A sewer crawler's wheels are changed at the roadside, and this part clamps each one to its axle. The wheel's outer web face is the datum. Its hexagon hole is 14 mm across flats, and the axle's tip lies 0.4 mm below the face, with an M6 thread on its axis whose mouth is opened to 8.5 mm. On some wheels the face lies at the bottom of a 38 mm bore, 75 mm deep. A drop tries to rock the wheel, and 4.4 kN of clamping holds it still. Nothing should stand out for debris to catch. The crawler works in foul water, and 1,800 pieces are needed a year.

The piece must bridge a hexagon that measures 16.2 mm over its corners. A disc of 22 mm overlaps each corner by 2.9 mm and drops easily into the 38 mm bore. It bears on about 200 mm² of the wheel, so 4.4 kN gives 22 MPa, which an aluminium wheel stands.

To leave nothing proud, I use a countersunk M6 screw. Its head is deeper than the disc, which is 2.7 mm thick. The cone therefore runs on through an 8.5 mm hole into the opened mouth of the axle's thread. The disc stays thin and the head still finishes flush.

The axle's tip stays clear by 0.4 mm, so all the force goes into the wheel. I turn it from 303 bar and passivate it, as it is wet and handled often. The rims are chamfered.

The part in CadQuery (millimetres):

```python
"""Wheel lock."""

import cadquery as cq

SINK = 2.24  # ISO 10642 head, in diameters
LOCK_T = 2.7


def sunk_washer(d, t, size, bore):
    return (
        cq.Workplane("XY")
        .circle(d / 2)
        .extrude(t)
        .faces("<Z").edges().chamfer(0.2)
        .faces(">Z").edges().chamfer(t / 5)
        .faces(">Z").workplane(origin=(0, 0, t))
        .cskHole(bore, SINK * size, 90)
    )


result = sunk_washer(22, LOCK_T, 6, 8.5)
```
